This plug closes the front of a 20 mm air cylinder and lets a 10 mm piston rod through. All depths are from the housing's front face. The mouth is 22 mm, with a groove for a DIN 472 ring at 6.5 to 7.6. At 8.1 a 30° cone leads from 21.9 mm into a 21 mm seat, which ends at 16. Air enters through the seat's wall between 12.75 and 15.25 and must reach the piston.

The plug carries these bought parts: an O-ring 18.5 x 1.5, a rod seal 10 x 14 that needs a 3 mm groove and has a 0.8 mm wiper lip in front, and a bush 10 x 12 x 5. It also carries an elastic stop ring, 18 mm outside and 3 long, with a 14 mm bore for its first 1.2 mm and 15 mm beyond. The piston stops against that ring at 18.

It sees 10 bar and end impacts of 1.3 kN, in unoiled air and cardboard dust. We need 5,000 a year.

Everything here is round and concentric, so I turn it from aluminium 6061-T6 and anodise it. The seal groove and bush seat are cut in one chucking, because the rod runs through both.

The 21.8 mm flange has a 30° cone that sits on the housing's cone, and the retaining ring holds it there, so no screws are needed. The O-ring groove is 18.6 mm in a 21 mm seat. That leaves 1.2 mm for a 1.5 mm cord, a squeeze of 20%.

Behind the 4.4 mm head comes an 18 mm spigot, 3 mm long. It sets the stop back to 18 mm depth, where the piston is still in the plain bore, and leaves a 1.5 mm gap round itself for the incoming air. The nose has a 14 mm neck and a 14.8 mm bead, over which the stop ring snaps. It ends 0.8 mm short of the ring's face, so the piston meets the ring first.

CAD program (build123d, mm):

```python
"""Front cap. z = 0 is its outer face, 7.6 behind the housing's front face, and z points into the cylinder."""

from math import radians, tan
from build123d import *

SLIP = 0.05  # off the cap's diameter, so that it slides into its seat
LEAD_IN = 0.3
SEAL_LEAD_ANGLE = 30
EDGE = 0.2
CAP_MOUTH_LAND, CAP_SHOULDER = 0.5, 0.45  # behind the groove, a cone leads the O-ring in and stops the cap
CAP_SEAT_D = 21  # H8, in the housing
CAP_HEAD_L, CAP_FLANGE_D = 4.4, 21.8
CAP_SPIGOT_D, CAP_SPIGOT_L = 18, 3  # sets the stop ring back
CAP_NECK_D, CAP_NECK_L = 14, 1.3
CAP_BEAD_D, CAP_BEAD_L = 14.8, 0.9  # keeps the cushion on
ORING_GROOVE_D, ORING_GROOVE_W, ORING_GROOVE_Z = 18.6, 2, 1.6
WIPER_HOLE_D, WIPER_LIP_L = 12, 0.8
ROD_SEAL_D, ROD_SEAL_GROOVE_W = 14, 3
CAP_THROAT_D = 10.4
ROD_BUSH_D, ROD_BUSH_L = 12, 5
CAP_D = CAP_SEAT_D - SLIP
CAP_FLANGE_L, CAP_CONE_Z = (CAP_MOUTH_LAND + (CAP_SEAT_D / 2 + CAP_SHOULDER - d / 2) / tan(radians(SEAL_LEAD_ANGLE)) for d in (CAP_FLANGE_D, CAP_D))
FRONT_CAP_L = CAP_HEAD_L + CAP_SPIGOT_L + CAP_NECK_L + CAP_BEAD_L
UP = (Align.CENTER, Align.CENTER, Align.MIN)


def half_section(*corners):
    """The half section of a round piece about z, from (diameter, z) corners."""
    with BuildSketch(Plane.XZ) as section:
        with BuildLine():
            Polyline(*[(d / 2, z) for d, z in dict.fromkeys(corners)], close=True)
        make_face()
    return section.sketch


def ring_section(bore, outside, length, inner=0.0, outer=0.0, start=0.0):
    """The half section of a plain ring, with its inner and outer edges chamfered."""
    end = start + length
    corners = [(bore, start + inner), (bore + 2 * inner, start), (outside - 2 * outer, start), (outside, start + outer),
               (outside, end - outer), (outside - 2 * outer, end), (bore + 2 * inner, end), (bore, end - inner)]
    return half_section(*corners)


def seat(d, depth, lead_in=LEAD_IN, angle=45):
    """The room of a flat-bottomed hole down from z = 0, its mouth chamfered at that angle to the axis."""
    with BuildPart() as room:
        revolve(half_section((0, 0), (d + 2 * lead_in, 0), (d, -lead_in / tan(radians(angle))), (d, -depth), (0, -depth)), Axis.Z)
    return room.part


def cap(spigot):
    """A plug from its outer face at z = 0: flange, head with O-ring groove, spigot, and the nose for the cushion."""
    neck = CAP_HEAD_L + spigot
    bead = neck + CAP_NECK_L
    end = bead + CAP_BEAD_L
    with BuildPart() as plug:
        revolve(half_section((0, 0), (CAP_FLANGE_D - 2 * EDGE, 0), (CAP_FLANGE_D, EDGE), (CAP_FLANGE_D, CAP_FLANGE_L), (CAP_D, CAP_CONE_Z),
                             (CAP_D, CAP_HEAD_L - LEAD_IN), (CAP_D - 2 * LEAD_IN, CAP_HEAD_L), (0, CAP_HEAD_L)), Axis.Z)
        Cylinder(CAP_SPIGOT_D / 2, neck, align=UP)
        revolve(half_section((0, neck), (CAP_NECK_D, neck), (CAP_NECK_D, bead), (CAP_BEAD_D, bead), (CAP_BEAD_D, end - LEAD_IN),
                             (CAP_BEAD_D - 2 * LEAD_IN, end), (0, end)), Axis.Z)
        revolve(ring_section(ORING_GROOVE_D, CAP_SEAT_D, ORING_GROOVE_W, start=ORING_GROOVE_Z), Axis.Z, mode=Mode.SUBTRACT)
    return plug.part


with BuildPart() as front_cap:
    add(cap(CAP_SPIGOT_L))
    Cylinder(CAP_THROAT_D / 2, FRONT_CAP_L, align=UP, mode=Mode.SUBTRACT)
    Cylinder(WIPER_HOLE_D / 2, WIPER_LIP_L, align=UP, mode=Mode.SUBTRACT)
    with Locations((0, 0, WIPER_LIP_L)):
        Cylinder(ROD_SEAL_D / 2, ROD_SEAL_GROOVE_W, align=UP, mode=Mode.SUBTRACT)
    with Locations((0, 0, FRONT_CAP_L)):
        add(seat(ROD_BUSH_D, ROD_BUSH_L), mode=Mode.SUBTRACT)

result = front_cap.part
```
